One part must hold an alarm clock's movement, dial and window together as a unit. Depths run back from the case's front edge; x and y from the axis.

- Movement: 56 x 56 x 16 mm, front at depth 17.2, with an 8 mm boss 5 mm high. Its left and right sides have notches at y = ±7, 8 mm wide and 1.5 deep, with ledges 13 mm behind its front.
- Dial: 0.5 mm sheet, face at depth 12.5. Hands sweep 37.5 mm.
- Window: edge 42.7 mm from the axis, back at depth 1.1, needs support all round.
- Surrounding frame: inside 42.9 mm from the axis at depth 0, sides R107.9, corners R26.9, tapering in by 4.5°; a ledge at depth 14.8 reaches in to 40 mm.
- Cover: 2.2 x 9.5 mm tapping screws at (±13, ±33.3), up to 70 N each, through 1.4 mm floors of 5 mm sockets at depth 22.6. Leave 0.3 mm to draw up.
- No sliding cores; 50,000 a year.

A cup does all three jobs: its floor holds the movement behind and the dial in front, and its 1.1 mm wall carries the window. It is moulded in ABS, which is springy enough for hooks.

The movement sits on a frame rib 2.4 mm high between two guides, with 0.15 mm play a side. Four hooks, 1.3 mm thick and about 15 mm long, catch its ledges. Fitting bends them 1.1 mm, a strain of 1.5 x 1.3 x 1.1/15.25², or 0.9%. Their barbs slope at 20° and are set 0.15 mm into the ledges, so they wedge the movement tight. Windows in the floor let the mould's steel reach the barbs without slides; the dial covers them.

The floor is 1.8 mm thick and its edge rests on the frame's ledge. Posts of 5 mm diameter end at depth 22.3, which leaves the 0.3 mm. Their 1.75 mm pilot holes run on through the floor, so each screw has about 6 mm of full thread.

CAD program (FreeCAD, mm):

```python
"""Carrier. A shallow cup round the dial, drawn with the front of its floor on z = 0 and its back upward."""

from math import radians, sqrt, tan

import FreeCAD as App
import Part
from FreeCAD import Vector

DRAFT = 1
RIB_DRAFT = 0.5
SHUT_DRAFT = 3  # where the mould's steel shuts on steel
PLATE = 1.8  # wall of the flat mouldings
PLAY = 0.15
ROOT_R = 0.5  # in the inside corners of mouldings
WIDTH = 90
SIDE_R = 110
CORNER_R = 29
TAPER = 4.5  # the case narrows to the back, and so leans back on the table
LIP = 1.1
SKIRT_T, NEST_PLAY = 0.9, 0.1  # the surrounding frame's skirt lies between the case's wall and this cup's
LENS_DEPTH = 1.1
DIAL_DEPTH = 12.5
DIAL_T = 0.5
DIAL_HOLE = 8.3
DIAL_WALL, DIAL_WALL_DRAFT = 1.1, 4
MOVEMENT_W = 56
MOVEMENT_R = 4
MOVEMENT_DEPTH = 17.2
LEDGE_AT = 13
HOOK_Y, HOOK_W, HOOK_T, HOOK_BARB, HOOK_TIP = 7, 6, 1.3, 1.1, 3
CATCH_SLOPE, CATCH_PRESS = 20, 0.15  # the barbs reach so far into the movement's ledges, and wedge it onto the frame
WINDOW_L, WINDOW_W = 3.5, 8.5
FRAME_W, RIB_T = 44, 1.2
GUIDE_L, GUIDE_T, GUIDE_H = 12, 1.4, 7
POST_X, POST_Y, POST_D, POST_H, PILOT_D = 13, 33.3, 5, 7.5, 1.75
SLOPE = tan(radians(TAPER))
SKIRT_INSET = LIP + NEST_PLAY
BORE_INSET = SKIRT_INSET + SKIRT_T
CARRIER_INSET = BORE_INSET + NEST_PLAY + LENS_DEPTH * SLOPE  # at the top of its wall, and of the lens on it
CARRIER_DEPTH = DIAL_DEPTH + DIAL_T
DIAL_WALL_H = CARRIER_DEPTH - LENS_DEPTH
SEAT_DEPTH = CARRIER_DEPTH + PLATE
CATCH_H = MOVEMENT_DEPTH + LEDGE_AT - CATCH_PRESS - CARRIER_DEPTH
POSTS = [(x, y) for y in (POST_Y, -POST_Y) for x in (-POST_X, POST_X)]


def outline(z, inset=0):
    """The case's rounded square, so far inside the front edge."""
    side_centre = SIDE_R - WIDTH / 2
    reach = SIDE_R - CORNER_R  # from the centre of a side's arc to that of a corner's
    corner = (sqrt(2 * reach**2 - side_centre**2) - side_centre) / 2
    radius = CORNER_R - inset
    side = WIDTH / 2 - inset
    mid = corner + radius / sqrt(2)
    # where the arcs of side and corner meet
    a = corner + radius * (corner + side_centre) / reach
    b = corner + radius * corner / reach
    points = [
        Vector(x, y, z)
        for x, y in (
            (a, -b),
            (side, 0),
            (a, b),
            (mid, mid),
            (b, a),
            (0, side),
            (-b, a),
            (-mid, mid),
            (-a, b),
            (-side, 0),
            (-a, -b),
            (-mid, -mid),
            (-b, -a),
            (0, -side),
            (b, -a),
            (mid, -mid),
            (a, -b),
        )
    ]
    return Part.Wire([Part.Arc(*points[i : i + 3]).toShape() for i in range(0, 16, 2)])


def slab(inset, start, end, taper=DRAFT):
    """The rounded square from z = start to z = end, narrowing on the way."""
    height = end - start
    return Part.makeLoft([outline(start, inset), outline(end, inset + height * tan(radians(taper)))], True, True)


def rectangle(x, length, width):
    """A rectangle on z = 0, centred on (x, 0)."""
    x1, x2, y = x - length / 2, x + length / 2, width / 2
    return Part.makePolygon([Vector(x1, -y), Vector(x2, -y), Vector(x2, y), Vector(x1, y), Vector(x1, -y)])


def hook_windows():
    """The openings through the carrier, up to the sloping catches of its hooks."""
    shut = CATCH_H * tan(radians(SHUT_DRAFT))
    bottom = rectangle(PLAY + CATCH_H * tan(radians(RIB_DRAFT)) - WINDOW_L / 2, WINDOW_L, WINDOW_W)
    bottom.Placement = App.Placement(Vector(MOVEMENT_W / 2, HOOK_Y, 0), App.Rotation())
    top = rectangle(PLAY - (WINDOW_L - shut) / 2, WINDOW_L - shut, WINDOW_W - 2 * shut)
    top.Placement = App.Placement(
        Vector(MOVEMENT_W / 2, HOOK_Y, CATCH_H), App.Rotation(Vector(0, 1, 0), CATCH_SLOPE)
    )
    window = Part.makeLoft([bottom, top], True, True)
    pair = window.fuse(window.mirror(Vector(0, 0, 0), Vector(0, 1, 0)))
    return pair.fuse(pair.mirror(Vector(0, 0, 0), Vector(1, 0, 0)))


def rib(x, y, length, width, height):
    """A drafted block on the plate, centred on (x, y)."""
    draw = height * tan(radians(RIB_DRAFT))
    l1, w1 = length / 2, width / 2
    l2, w2 = l1 - draw, w1 - draw
    # a wedge narrows along y, so it is stood up
    wedge = Part.makeWedge(-l1, 0, -w1, -w2, -l2, l1, height, w1, w2, l2)
    wedge.rotate(Vector(0, 0, 0), Vector(1, 0, 0), 90)
    wedge.translate(Vector(x, y, PLATE))
    return wedge


def rounded_square(width, radius, z):
    """A square with round corners, centred on the axis."""
    side = width / 2
    flat = side - radius
    mid = flat + radius / sqrt(2)
    edges = []
    for x, y in ((1, 0), (0, 1), (-1, 0), (0, -1)):
        start, end, middle, after = [
            Vector(x * p - y * q, y * p + x * q, z) for p, q in ((side, -flat), (side, flat), (mid, mid), (flat, side))
        ]
        edges.append(Part.LineSegment(start, end).toShape())
        edges.append(Part.Arc(end, middle, after).toShape())
    return Part.Wire(edges)


cup = slab(CARRIER_INSET, -DIAL_WALL_H, PLATE, TAPER).cut(
    slab(CARRIER_INSET + DIAL_WALL, -DIAL_WALL_H, 0, DIAL_WALL_DRAFT)
)

# hooks
hook_l = HOOK_BARB + 3 * PLAY + HOOK_T
hook_x = MOVEMENT_W / 2 - HOOK_BARB - PLAY + hook_l / 2
hooks = [
    rib(x, y, hook_l, HOOK_W, CATCH_H + HOOK_TIP - PLATE) for x in (-hook_x, hook_x) for y in (-HOOK_Y, HOOK_Y)
]

# their lead-in
ramp = [(MOVEMENT_W / 2 - HOOK_BARB - PLAY, CATCH_H + ROOT_R), (MOVEMENT_W / 2 + 2 * PLAY, CATCH_H + HOOK_TIP)]
profile = ramp + [(-x, z) for x, z in reversed(ramp)] + ramp[:1]
lead_in = Part.Face(Part.makePolygon([Vector(x, -MOVEMENT_W / 2, z) for x, z in profile])).extrude(
    Vector(0, MOVEMENT_W, 0)
)

# frame on which the movement sits
frame_h = MOVEMENT_DEPTH - SEAT_DEPTH
frame_in = FRAME_W - 2 * RIB_T
frame_draw = frame_h * tan(radians(RIB_DRAFT))
frame_outside = Part.makeLoft(
    [
        rounded_square(FRAME_W, MOVEMENT_R, PLATE),
        rounded_square(FRAME_W - 2 * frame_draw, MOVEMENT_R - frame_draw, PLATE + frame_h),
    ],
    True,
    True,
)
frame_inside = Part.makeLoft(
    [
        rounded_square(frame_in, MOVEMENT_R - RIB_T, PLATE),
        rounded_square(frame_in + 2 * frame_draw, MOVEMENT_R - RIB_T + frame_draw, PLATE + frame_h),
    ],
    True,
    True,
)
frame = frame_outside.cut(frame_inside)

# guides above and below the movement
guide_y = (MOVEMENT_W + 2 * PLAY + GUIDE_T) / 2
guides = [rib(0, y, GUIDE_L, GUIDE_T, GUIDE_H) for y in (-guide_y, guide_y)]

# screw posts
posts = [
    Part.makeCone(POST_D / 2, POST_D / 2 - POST_H * tan(radians(DRAFT)), POST_H, Vector(x, y, PLATE))
    for x, y in POSTS
]

# pilot holes for ST2.2 screws, narrowing from the tops of the posts
pilot_h = POST_H + PLATE
pilots = [
    Part.makeCone(
        PILOT_D / 2,
        PILOT_D / 2 - pilot_h * tan(radians(RIB_DRAFT)),
        pilot_h,
        Vector(x, y, pilot_h),
        Vector(0, 0, -1),
    )
    for x, y in POSTS
]

body = cup.multiFuse(hooks + [frame] + guides + posts)

# the roots of all that stands on the plate, but not the plate's own rim
root_reach = POST_Y + POST_D / 2 + 1
root_box = App.BoundBox(-root_reach, -root_reach, PLATE - 0.1, root_reach, root_reach, PLATE + 0.1)
roots = [edge for edge in body.Edges if root_box.isInside(edge.BoundBox)]

result = body.makeFillet(ROOT_R, roots).cut(hook_windows()).cut(lead_in)
for pilot in pilots:
    result = result.cut(pilot)
result = result.cut(Part.makeCylinder(DIAL_HOLE / 2, PLATE))

Part.show(result)
```
